In the open end of a 58 mm deep beam, an M6 screw with a 10 mm head pulls on a belt's idler fork with up to 1,542 N, and this part holds the screw's head. Datums are the beam's end face and the belt's centreline. A pocket there is 44 mm wide and 10 mm deep, with corners of 3.5 mm radius and a floor 9 mm below the centreline; behind it a 32 mm wide trench holds the fork, whose tail lies 13 mm inside the end. T-slots on both sides, from 4.5 mm below to 6.5 mm above the centreline, have their floors 39 mm apart, and nuts must slide into them past this part. A flat cap closes the beam's end, so nothing may stand out. 400 a year.

The part is a short beam across the trench. It is milled from C45 flat bar, 43.6 mm wide, 18 mm high and 10 mm thick, so it drops into the pocket and ends flush.

Only the lowest 4 mm keep the full width and place the bridge sideways. Above that it narrows to 38 mm, which leaves 0.5 mm to each slot floor for the nuts. It still bears on 2.3 mm of wall either side of the trench, up to where its 3.5 mm corner radii begin.

With supports 34.3 mm apart, 1,542 N gives 13.2 N m. A counterbore 11 mm wide and 6.5 mm deep sinks the screw's head. Counting only the 7 mm of height left beside it, the section is 7 x 10² / 6 = 117 mm³ and the stress 113 MPa, about a third of what C45 stands. Zinc plating protects it.

CAD program (CadQuery, mm):

```python
"""Tension bridge.

X runs outwards from its inner face, so the beam's end face is at X = 10. Y and Z start from the screw's axis, at the height of the belt's centreline, with Z up.
"""

import cadquery as cq

CLEAR = {2.5: 2.9, 3: 3.4, 4: 4.5, 5: 5.5, 6: 6.6}
BEAM_D = 58
SLOT_DEPTH = 9.5
FOOT_BORE = 11
BRIDGE_T = 10
BRIDGE_W = 43.6
BRIDGE_H = 18
BRIDGE_R = 3.5
BRIDGE_SINK = 6.5
BRIDGE_NECK, BRIDGE_FOOT = BEAM_D - 2 * SLOT_DEPTH - 1, 4  # above its foot it lets slot nuts into the upper slots

notches = (
    cq.Workplane("YZ")
    .pushPoints([(k * (BRIDGE_NECK + BRIDGE_W) / 2, BRIDGE_FOOT / 2) for k in (-1, 1)])
    .rect(BRIDGE_W, BRIDGE_H - BRIDGE_FOOT)
    .extrude(BRIDGE_T)
)

bridge = (
    cq.Workplane("XY")
    .box(BRIDGE_T, BRIDGE_W, BRIDGE_H, centered=(False, True, True))
    .edges("|Z and <X")
    .fillet(BRIDGE_R)
    .cut(notches)
    .faces(">X")
    .workplane(origin=(BRIDGE_T, 0, 0))
    .cboreHole(CLEAR[6], FOOT_BORE, BRIDGE_SINK)
)

result = bridge
```
